Slow wheel of a toy quadcopter's rotor drive, reduction 6.33 to 1.

- Datum: rotor axis, lower face of the toothed rim.
- Pinion: nylon, 12 teeth, module 0.3, 20 degrees, profile shift +0.3. Its axis is 13.2 ±0.055 mm away, and it spans -0.9 to 1.6 mm. Damp and heat can widen the centres by a further 0.13 mm.
- Shaft: steel, 1.5 mm, knurled, coming from above. Its end must stop at 0.8 mm.
- Lower bearing bush: 4 mm across, face at 6.3 mm. The rotor's lift pulls the wheel up against it with up to 0.55 N; leave 0.25 mm at mid float.
- Room: radius 12.0 mm at the teeth, floor at -0.7; above the teeth, motor at 2.2 and its holder at 2.3.
- Peak: 6.1 mN m at 6,100 rpm, without grease. A blocked rotor puts up to 28 mN m on the wheel, until the motor is cut within 0.2 s.
- Quantity: 400,000 a year.

With 12 teeth on the pinion, a reduction of 6.33 takes 76 here, and module 0.3 then fits the 13.2 mm centres. The wheel is 23.3 mm across.

I choose acetal, which runs dry against nylon. In flight the tooth force is at most 6.1/11.4 = 0.54 N, but a blocked rotor raises it to 28/11.4 = 2.5 N. At the tip of a single tooth, 0.72 mm high and 0.63 mm thick at its root, that gives 6 x 2.5 x 0.72/(1.6 x 0.63²) = 17 MPa. Acetal bears about 60 MPa, so a 1.6 mm rim is enough. What threatens the mesh is the centres moving apart. I therefore shift the profile by only -0.15, half of what would cancel the pinion's shift, so that the teeth reach further in. Slightly thinned teeth keep it free when the centres are short.

Weight hardly helps a rotor that must change speed quickly, so the web is 0.8 mm with six 5.5 mm holes. The hub is 3.6 mm across and runs up to 0.25 mm from the bush, which takes the lift. Its blind 1.44 mm bore grips the shaft by 0.06 and stops it at 0.8 mm. A pin gate on the closed end fills the hub without a weld line.

The model, in FreeCAD:

```python
"""Main gear."""

import math
import FreeCAD as App
import Part
from FreeCAD import Vector

DRAFT = 1
SLOPE = math.tan(math.radians(DRAFT))
SHAFT_GRIP = 0.06
MODULE = 0.3
GEAR_TEETH = 76
PRESSURE_ANGLE = 20
GEAR_SHIFT = -0.15
GEAR_THINNING = 0.06
DEDENDUM = 1.4
GEAR_Z, GEAR_W, GEAR_RIM_R, GEAR_WEB, GEAR_HUB_D, GEAR_FLOOR = 67.5, 1.6, 10.1, 0.8, 3.6, 0.8
GEAR_HOLE_R, GEAR_HOLE_D, GEAR_HOLES = 6.5, 5.5, 6
CARRIER_Z = 73.8
SHAFT_D = 1.5
END_FLOAT = 0.5


def pin(d, tip, root, slope=SLOPE):
    """A drafted boss or hole along z: d across at the height tip, wider toward the height root."""
    height = abs(root - tip)
    return Part.makeCone(d / 2, d / 2 + slope * height, height, Vector(0, 0, tip), Vector(0, 0, root - tip))


def bore(d, floor, mouth, lead=0.3):
    """A straight seat along z, with a lead-in at its mouth."""
    seat = Part.makeCylinder(d / 2, mouth - lead - floor, Vector(0, 0, floor))
    return seat.fuse(Part.makeCone(d / 2, d / 2 + lead * 0.6, lead, Vector(0, 0, mouth - lead)))


def tooth_outline(teeth, shift, thinning):
    """An involute spur gear's outline, with a tooth on +x."""
    pressure = math.radians(PRESSURE_ANGLE)
    pitch = MODULE * teeth / 2
    base, tip, root = pitch * math.cos(pressure), pitch + MODULE * (1 + shift), pitch - MODULE * (DEDENDUM - shift)
    low = max(base, root)

    def involute(a):
        return math.tan(a) - a

    def half(r):
        return ((math.pi / 2 + 2 * shift * math.tan(pressure) - thinning / MODULE) / teeth
                + involute(pressure) - involute(math.acos(base / max(r, base))))

    def point(r, k, side):
        angle = 2 * math.pi * k / teeth + side * half(r)
        return Vector(r * math.cos(angle), r * math.sin(angle), 0)

    edges = []
    for k in range(teeth):
        if root < low:
            edges.append(Part.LineSegment(point(root, k, -1), point(low, k, -1)).toShape())
        edges.append(Part.Arc(*[point(r, k, -1) for r in (low, (low + tip) / 2, tip)]).toShape())
        edges.append(Part.LineSegment(point(tip, k, -1), point(tip, k, 1)).toShape())
        edges.append(Part.Arc(*[point(r, k, 1) for r in (tip, (low + tip) / 2, low)]).toShape())
        if root < low:
            edges.append(Part.LineSegment(point(low, k, 1), point(root, k, 1)).toShape())
        edges.append(Part.LineSegment(point(root, k, 1), point(root, k + 1, -1)).toShape())
    return Part.Face(Part.Wire(edges))


hub_top = CARRIER_Z - END_FLOAT / 2 - GEAR_Z
recess = (GEAR_W - GEAR_WEB) / 2

gear = tooth_outline(GEAR_TEETH, GEAR_SHIFT, GEAR_THINNING).extrude(Vector(0, 0, GEAR_W))
gear = gear.cut([pin(2 * GEAR_RIM_R - 0.4, recess, 0, 0.4), pin(2 * GEAR_RIM_R - 0.4, GEAR_W - recess, GEAR_W, 0.4)])
gear = gear.fuse([pin(GEAR_HUB_D, hub_top, GEAR_W / 2), pin(GEAR_HUB_D, 0, GEAR_W / 2)]).removeSplitter()

holes = []
for i in range(GEAR_HOLES):
    angle = 2 * math.pi * i / GEAR_HOLES
    center = Vector(GEAR_HOLE_R * math.cos(angle), GEAR_HOLE_R * math.sin(angle), 0)
    holes.append(Part.makeCylinder(GEAR_HOLE_D / 2, GEAR_W, center))
gear = gear.cut(holes)
gear = gear.cut(bore(SHAFT_D - SHAFT_GRIP, GEAR_FLOOR, hub_top))

result = gear
Part.show(result)
```
